A spraying drone holds each of its two fixed arms at two places between a pair of hub plates. This part is the upper half of one holder. The datum is the arm's axis.

- Arm: a thin-walled carbon tube, 16 mm outside.
- Upper hub plate: its underside is 10.5 mm above the axis.
- A matching lower half supports the tube from below; the two must grip the tube before they meet.
- Two M3 screws pass vertically, 12 mm to each side of the axis, through both plates and both halves.
- Load: 14 N of rotor thrust, 340 mm from the hub's centre. The holders are at 44 and 70 mm, so the outer upper half takes 159 N upward.
- The grip must last for years without retightening.
- Needed: 160 a year.

The grip has to last, so the material must not creep under the screws. That rules out printed nylon, and I mill the part from 6061-T6 bar.

It is a block 31 mm wide, 10.2 mm high and 6 mm thick, with a 16 mm round seat. The split face stops 0.3 mm above the tube's axis. With a matching half below, 0.6 mm stays open, so the screws squeeze the tube and not the two faces. The top lies flat against the hub plate.

Above the tube 2.5 mm of metal remains, and 2.35 mm between the seat and each 3.3 mm screw hole. The 6 mm thickness leaves 1.35 mm on either side of those holes. The 159 N load presses on 16 x 6 mm of seat, only 1.7 MPa, but the screws press harder. At 0.2 N m each M3 pulls with about 330 N, and the two add 6.9 MPa. Together that is 8.6 MPa, or about 69 MPa round the tube's 1 mm wall, which is moderate for wrapped carbon. At a usual 1 N m the screws alone would give 35 MPa and could crush the tube, so they are tightened to 0.2 N m and kept there with threadlocker.

The model, in FreeCAD:

```python
"""Upper clamp. Half a clamp; the tube runs along Z."""

import FreeCAD as App
import Part
from FreeCAD import Vector

TUBE_D = 16
M3_CLEAR = 3.3
HUB_GAP = 21
CLAMP_W = 31
CLAMP_T = 6
CLAMP_SCREW = 12
CLAMP_GAP = 0.6

clamp = Part.makeBox(CLAMP_W, (HUB_GAP - CLAMP_GAP) / 2, CLAMP_T,
                     Vector(-CLAMP_W / 2, CLAMP_GAP / 2, -CLAMP_T / 2))
tube = Part.makeCylinder(TUBE_D / 2, CLAMP_T + 2, Vector(0, 0, -CLAMP_T / 2 - 1))
holes = [Part.makeCylinder(M3_CLEAR / 2, HUB_GAP / 2 + 2, Vector(x, -1, 0), Vector(0, 1, 0))
         for x in (-CLAMP_SCREW, CLAMP_SCREW)]
clamp = clamp.cut([tube] + holes)

result = clamp
Part.show(result)
```
